The side covers of a benchtop machine have screws only at the rear. Small hooks inside each cover must hold its front edge against the cabinet.

- Each hook sits on the inner face of a cover made of 1.5 mm 5052 sheet, which is painted afterwards. Nothing may stand out on the cover's outer face.
- It reaches behind a flange of the front panel. The flange is 1.5 mm thick, lies 0.2 mm off the cover's inner face, and ends 40 mm behind the panel's front.
- The cover is pushed forward 25 mm to engage and pulled back as far to release. The hook must find the flange by itself, although the user cannot see it.
- The load is a hand's pull on a cover of 1.7 kg.
- Three hooks serve each of two covers: 900 a year.

Since nothing may show outside, the hook is spot welded to the cover, and it is made of the same 5052 sheet, 1.5 mm thick. It is a laser-cut strip 20 mm wide with one shallow bend, which is quick to make at 900 a year.

The flat foot is 35 mm long and gives the welding electrodes room. The arm is 30 mm long and leans 10 degrees away from the cover. At its tip the mouth is 5.2 mm wide, so it finds a 1.5 mm flange unseen.

With the bend 10.8 mm behind the flange's edge, the gap there has closed to 10.8 x tan 10° = 1.9 mm. The flange fills it up to 1.7 mm, so about 0.2 mm of play is left for paint.

The arm then reaches 19 mm past the flange's edge. The 25 mm slide frees it with 6 mm to spare.

The model, in CadQuery:

```python
"""Cover tongue."""

import math
import cadquery as cq

SKIN = 1.5
TONGUE_W = 20
TONGUE_FOOT = 35
TONGUE_ARM = 30
TONGUE_LEAN = 10

lean, middle = math.radians(TONGUE_LEAN), SKIN / 2
tip_x, tip_z = TONGUE_ARM * math.cos(lean), middle + TONGUE_ARM * math.sin(lean)
dx, dz = middle * math.sin(lean), middle * math.cos(lean)
mitre = middle * math.tan(lean / 2)

# Sheet folded along y, with an inside bend radius of its thickness
result = (
    cq.Workplane("XZ")
    .polyline([
        (-TONGUE_FOOT, 0),
        (mitre, 0),
        (tip_x + dx, tip_z - dz),
        (tip_x - dx, tip_z + dz),
        (-mitre, SKIN),
        (-TONGUE_FOOT, SKIN),
    ])
    .close()
    .extrude(TONGUE_W / 2, both=True)
    .edges(cq.selectors.NearestToPointSelector((-mitre, 0, SKIN)))
    .fillet(SKIN)
    .edges(cq.selectors.NearestToPointSelector((mitre, 0, 0)))
    .fillet(2 * SKIN)
)
```
